We need the top cover of a camera drone's battery bay, 1,000 a year. Take the bay's rim as zero height, with x to the right and y forward from the centre. The rim runs to x ±84.5 and from y -92 to 95 mm. It has bosses for 2.2 mm tapping screws at x ±78, y ±40.

Two packs, 74.5 wide, 55 high and 150.1 long, slide in from behind. Their centres are at x ±38.1, y -2, their floor is 16 below the rim, and their upper edges are bevelled: from 25 mm above its floor each pack narrows to 40 mm at the top. A barb 2 mm deep latches each into the floor, so a pack must never rise that far. A hard landing can throw each up with 37 N.

A satellite receiver, 22 x 40 x 8, is bonded under the cover at y 10 and must see the sky. A rangefinder with a 7.6 mm nose looks up at y 60. It flies in full sun, from -10 to 40 °C.

The receiver has to work through the cover, so metal and carbon are out. ASA stands the sun, and 1,000 a year pays for a mould. The wall is 1.8 mm.

The roof is 45 mm above the rim. The side walls lean in from 84.5 to 59 mm, following the packs' bevels. That lean also lets the two mould halves shut on each other in the big side windows, so the mould needs no slide. The screws go in through the same windows: their heads sit on bosses 8 mm above the rim, and the roof stays free of holes except the rangefinder's 8 mm one.

The rear is open for the packs. Over each pack a rail, 132 mm long, hangs from the roof to 0.5 mm above the pack's top. A pack thrown upward meets it long before the 2 mm barb is free. Inside corners are rounded, 0.4 mm at the roots of rails and bosses.

The part in CadQuery (millimetres):

```python
"""Hood. Its z = 0 lies 40 mm above the bay's rim, so the rim is at z = -40; x and y are the bay's."""

from math import hypot, radians, sqrt, tan
import cadquery as cq

DRAFT = 1.0
CORNER_R = 0.8
RIB_R = 0.4
CLEAR = {2: 2.4, 2.2: 2.5, 2.5: 2.9, 3: 3.4, 4: 4.5}  # clearance holes
WALL = 1.8
DECK_Z = -56
ROOF_Z = 5
ROOF_X = 59
ROOF_R = 12
CREASE_Z = -40
CREASE_X = 84.5
ROOF_REAR, CREASE_REAR, ROOF_FRONT, CREASE_FRONT, HOOD_RIM = -73, -92, 77, 95, 4
WINDOW = [(-54, -5), (54, -5), (66, -26), (66, -32), (-66, -32), (-66, -26)]
WINDOW_R = 3
HOOD_SCREWS, HOOD_BOSS_D, SILL_Z = [(x, y) for x in (-78, 78) for y in (-40, 40)], 4.7, WINDOW[3][1]  # the screws go in through the side openings
RANGER_Y = 60
HOOD_LIP = 94.4
PACK_H = 55
PACK_X = 38.1
PACK_PLAY = 0.5


def both_sides(half):
    """The right half of an outline, and its mirror image."""
    return [*half, *[(-x, z) for x, z in reversed(half)]]


def inset(points, wall):
    """A convex outline with every side moved in by wall."""
    turn = 1 if sum(a[0] * b[1] - b[0] * a[1] for a, b in zip(points, points[1:] + points[:1])) > 0 else -1
    inward = lambda a, b: cq.Vector(a[1] - b[1], b[0] - a[0], 0).normalized() * turn
    moved = []
    for before, p, after in zip(points[-1:] + points[:-1], points, points[1:] + points[:1]):
        m, n = inward(before, p), inward(p, after)
        step = (m + n) * (wall / (1 + m.dot(n)))
        moved.append((p[0] + step.x, p[1] + step.y))
    return moved


def hood_front_view(wall=0):
    low = CREASE_Z - 10
    return inset(both_sides([(ROOF_X, ROOF_Z), (CREASE_X + (CREASE_X - ROOF_X) * 10 / (ROOF_Z - CREASE_Z), low)]), wall)


def hood_side_view(wall=0):
    low, run_on = CREASE_Z - 10, 10 / (ROOF_Z - CREASE_Z)
    return inset([(ROOF_REAR, ROOF_Z), (ROOF_FRONT, ROOF_Z), (CREASE_FRONT + (CREASE_FRONT - ROOF_FRONT) * run_on, low), (CREASE_REAR + (CREASE_REAR - ROOF_REAR) * run_on, low)], wall)


def front_prism(wall=0):
    return cq.Workplane("XZ").polyline(hood_front_view(wall)).close().extrude(110, both=True)


def side_prism(wall=0):
    return cq.Workplane("YZ").polyline(hood_side_view(wall)).close().extrude(110, both=True)


def hood_body(wall=0):
    side = side_prism(wall)
    side = side.edges("|X").edges(">Z").edges("<Y").fillet(2.5 - wall)
    side = side.edges("|X").edges(">Z").edges(">Y").fillet(6 - wall)
    return front_prism(wall).edges("|Y and >Z").fillet(ROOF_R - wall).intersect(side)


def hood_room():
    """The hood's inside; the rounds of its four leaning corners run out in the roof."""
    return (
        front_prism(WALL)
        .intersect(side_prism(WALL))
        .edges("not #Z")
        .fillet(CORNER_R)
        .intersect(hood_body(WALL))
    )


def battery_door():
    """The hood's open end, inside its rim."""
    (x0, z0), (x1, z1) = hood_front_view(HOOD_RIM - 0.6)[:2]
    top = DECK_Z + PACK_H + PACK_PLAY + 0.3
    return (
        cq.Workplane("XZ", origin=(0, -110, 0))
        .polyline(both_sides([(x0 + (x1 - x0) * (top - z0) / (z1 - z0), top), (x1, z1)]))
        .close()
        .extrude(-(ROOF_REAR + 4 + 110))
        .edges("|Y and >Z")
        .fillet(9)
    )


def boss_section(x, y, z, shrink=0):
    """A round boss and the web that ties it to the wall on its right, with their inside corners rounded."""
    r, half, blend = (HOOD_BOSS_D + 0.1) / 2 - shrink, 1.1 / 2 - shrink, 1 + shrink
    end = x * 0.045 + 6 / 2 - shrink
    u, v = sqrt((r + blend) ** 2 - (half + blend) ** 2), half + blend
    tu, tv = u * r / (r + blend), v * r / (r + blend)
    return (
        cq.Workplane("XY", origin=(x, y, z))
        .moveTo(end, -half)
        .lineTo(end, half)
        .lineTo(u, half)
        .tangentArcPoint((tu, tv), relative=False)
        .threePointArc((-r, 0), (tu, -tv))
        .tangentArcPoint((u, -half), relative=False)
        .close()
        .val()
    )


def at_boss_root(edge):
    """Whether an edge lies where a screw boss meets the inside of the wall."""
    p = edge.Center()
    (x0, z0), (x1, z1) = hood_front_view(WALL)[:2]
    wall_x = x0 + (x1 - x0) * (p.z - z0) / (z1 - z0)
    return (
        CREASE_Z + 0.01 < p.z < SILL_Z - 0.01
        and abs(abs(p.x) - wall_x) < 0.005
        and any(hypot(p.x - x, p.y - y) < HOOD_BOSS_D for x, y in HOOD_SCREWS)
    )


def at_rail_root(edge):
    p = edge.Center()
    return abs(p.z - (ROOF_Z - WALL)) < 0.001 and abs(abs(p.x) - PACK_X) < 1


boss_h = SILL_Z - CREASE_Z
bosses = cq.Workplane("XY")
for x, y in HOOD_SCREWS[2:]:
    sections = [boss_section(x, y, SILL_Z), boss_section(x, y, CREASE_Z, boss_h * tan(radians(0.5)))]
    boss = cq.Solid.makeLoft(sections, True)
    bosses = bosses.add(boss).add(boss.mirror("YZ"))
body = hood_body(WALL / 2)

hood = (
    hood_body()
    .cut(hood_room())
    .cut(cq.Workplane("XY", origin=(0, 0, CREASE_Z)).rect(250, 250).extrude(-20))
    .cut(cq.Workplane("XZ", origin=(0, HOOD_LIP, 0)).rect(200, 200).extrude(HOOD_LIP - 110))
    .cut(battery_door())
    .cut(cq.Workplane("YZ").polyline(WINDOW).close().extrude(100, both=True).edges("|X and >Z").fillet(WINDOW_R))
)
for boss in bosses.vals():
    hood = hood.union(cq.Workplane(obj=boss).intersect(body))
hood = hood.edges().filter(at_boss_root).fillet(RIB_R)

screw_r = (CLEAR[2.2] + 0.15) / 2
for x, y in HOOD_SCREWS:
    hood = hood.cut(cq.Solid.makeCone(screw_r, screw_r - boss_h * tan(radians(0.5)), boss_h, cq.Vector(x, y, CREASE_Z)))

for x in (-PACK_X, PACK_X):  # rails keep the packs down on their latches
    hood = hood.union(
        cq.Workplane("XY", origin=(x, 0, ROOF_Z - WALL))
        .rect(1.1, 132)
        .extrude(DECK_Z + PACK_H + PACK_PLAY - (ROOF_Z - WALL), taper=DRAFT)
    )
hood = hood.edges().filter(at_rail_root).fillet(RIB_R)
hood = hood.cut(cq.Workplane("XY", origin=(0, RANGER_Y, ROOF_Z - WALL)).circle(8 / 2).extrude(WALL))

result = hood
```
